At each wheel of a robot chassis two spring dampers hang on one fixed stainless sleeve, 12 mm in diameter and 112 mm long, clamped between two steel plates. A damper's eye, 24 mm across, has its outer face 6 mm from the nearest plate, and something must keep it there while it swings a few degrees. The thrust along the sleeve is small, but mud and water get in. Two places a wheel make 1,200 pieces a year.

The gap is 6 mm, and the eye must stay free to swing, so the spacer is 5.9 mm long and leaves 0.1 mm of play. It is a plain ring that slides on the sleeve: the bore is 12.2 mm, so it goes on by hand and still turns after some dirt has entered.

The outside is 18 mm. That leaves a wall of 2.9 mm and a broad face against the eye, and stays within the eye's 24 mm. I turn it from 6061 bar and anodise it, which gives it a hard skin against the steel eye and the plate. The outer edges have 0.4 mm chamfers. Thrust is small, so nothing stronger is called for.

The model, in CadQuery:

```python
"""Outer damper spacer."""

import cadquery as cq

BULKHEAD_X, BULKHEAD_T = 60, 4  # outer face from the axle
ARM_BUSH = (12, 14, 12, 20, 1)
SLEEVE_D = ARM_BUSH[0]
SPACER_D = 18
UPRIGHT_W = 56
EYE_W = 22
DAMPER_X = (UPRIGHT_W + EYE_W) / 2
outside = SPACER_D
bore = SLEEVE_D + 0.2
length = BULKHEAD_X - BULKHEAD_T - DAMPER_X - EYE_W / 2 - 0.1
edge = 0.4

ring = (
    cq.Workplane("XY")
    .circle(outside / 2)
    .extrude(length)
    .edges("%CIRCLE")
    .chamfer(edge)
    .faces(">Z")
    .workplane()
    .hole(bore)
)

result = ring
```
